Turning a knob on a damper's head moves this needle, which throttles an oil passage at nine settings 30° apart, from shut to open, each step adding about 0.2 mm². Depths are from the head's outer face: a 9 mm sealing bore goes down to 5 mm, an M8x1 thread continues to 13.5 mm, and the passage begins as a sharp 5.7 mm edge at 15.9 mm; the knob, 6 mm thick with a 5 mm bore and a set screw, floats 0.7 mm above the face at the middle step. Oil at up to 9 MPa pushes outward, the needle must be set on its seat before the knob is clamped, and 30,000 are made a year.

One step lifts an M8x1 thread by 1/12 = 0.083 mm. With a cone of 9° to the axis, the gap on a 5.7 mm edge grows by π × 5.7 × 0.083 × sin 9° = 0.23 mm² a step. The cone runs from 5.1 to 6 mm, so it enters the passage and can still close it.

Oil pressure on the 9 mm seal pushes out with at most 9 × 63.6 = 570 N, which 4.2 mm of thread carries. An 8.9 mm collar above the thread holds a 1.5 mm O-ring, which stays in the sealing bore at every step.

The stem is 4.97 mm across and ends flush with the knob. A 1 mm slot in its end lets a screwdriver turn the needle down onto its seat first; then the knob is clamped at its last click, so "shut" is true on every unit.

Free-cutting brass suits the fine thread and an automatic lathe. Only the slot is milled.

The model, in OpenSCAD:

```openscad
// Needle. Its cone is screwed onto the seat by the slot, before the knob is clamped at the last click.

$fn = 96;

DRILL_POINT = 0.3;  // height of a 118 degree point, in diameters
KNOB_H = 6;
KNOB_GAP = 0.7;
GLAND_BORE = 9;
CHAMBER_D = 7;
CHAMBER_DEPTH = 15.5;
STEM_D = 5;
WAIST_D = 6;
TIP_D = 5.1;
CONE = 9;  // a click opens 0.23 mm2
DRIVER_SLOT = [1, 1.2];
NEEDLE_SEAT_D = 5.7;
COLLAR_END = -4.2;
NEEDLE_GLAND = -3.3;
NEEDLE_RELIEF = 1.6;
NEEDLE_THREAD_END = -10;
CLICKS = 9;
CLICK = 30;
FINE_D = 8;
FINE_PITCH = 1;
STEM_SHAFT = STEM_D - 0.03;
SWING = (CLICKS - 1) * CLICK / 2;

// The diameter of an outside thread's relief, to 0.1 mm, halves down.
function root_of(thread, pitch) = ceil(10 * (thread - 1.45 * pitch) - 0.5) / 10;

seat = SWING / 360 * FINE_PITCH - CHAMBER_DEPTH - DRILL_POINT * (CHAMBER_D - NEEDLE_SEAT_D);
cone = [for (d = [TIP_D, WAIST_D]) [d, seat + (d - NEEDLE_SEAT_D) / 2 / tan(CONE)]];
top = KNOB_GAP + KNOB_H;
relief_d = root_of(FINE_D, FINE_PITCH);
collar_d = GLAND_BORE - 0.1;
gland_depth = 1.2;
gland_width = 2;
gland_d = GLAND_BORE - 2 * gland_depth;

// half section, as [diameter, z]
section = [
    [0, cone[0][1]],
    cone[0],
    cone[1],
    [WAIST_D, NEEDLE_THREAD_END],
    // thread, with its chamfer and relief
    [FINE_D - 2 * 0.5, NEEDLE_THREAD_END],
    [FINE_D, NEEDLE_THREAD_END + 0.5],
    [FINE_D, COLLAR_END - NEEDLE_RELIEF],
    [relief_d, COLLAR_END - NEEDLE_RELIEF],
    [relief_d, COLLAR_END],
    // collar, with its gland
    [collar_d, COLLAR_END],
    [collar_d, NEEDLE_GLAND],
    [gland_d, NEEDLE_GLAND],
    [gland_d, NEEDLE_GLAND + gland_width],
    [collar_d, NEEDLE_GLAND + gland_width],
    [collar_d, KNOB_GAP],
    // stem
    [STEM_SHAFT, KNOB_GAP],
    [STEM_SHAFT, top - 0.5],
    [STEM_SHAFT - 2 * 0.5, top],
    [0, top],
];

module needle() {
    rotate_extrude()
        polygon([for (p = section) [p[0] / 2, p[1]]]);
}

module driver_slot() {
    translate([0, 0, top])
        cube([2 * STEM_D, DRIVER_SLOT[0], 2 * DRIVER_SLOT[1]], center = true);
}

difference() {
    needle();
    driver_slot();
}
```
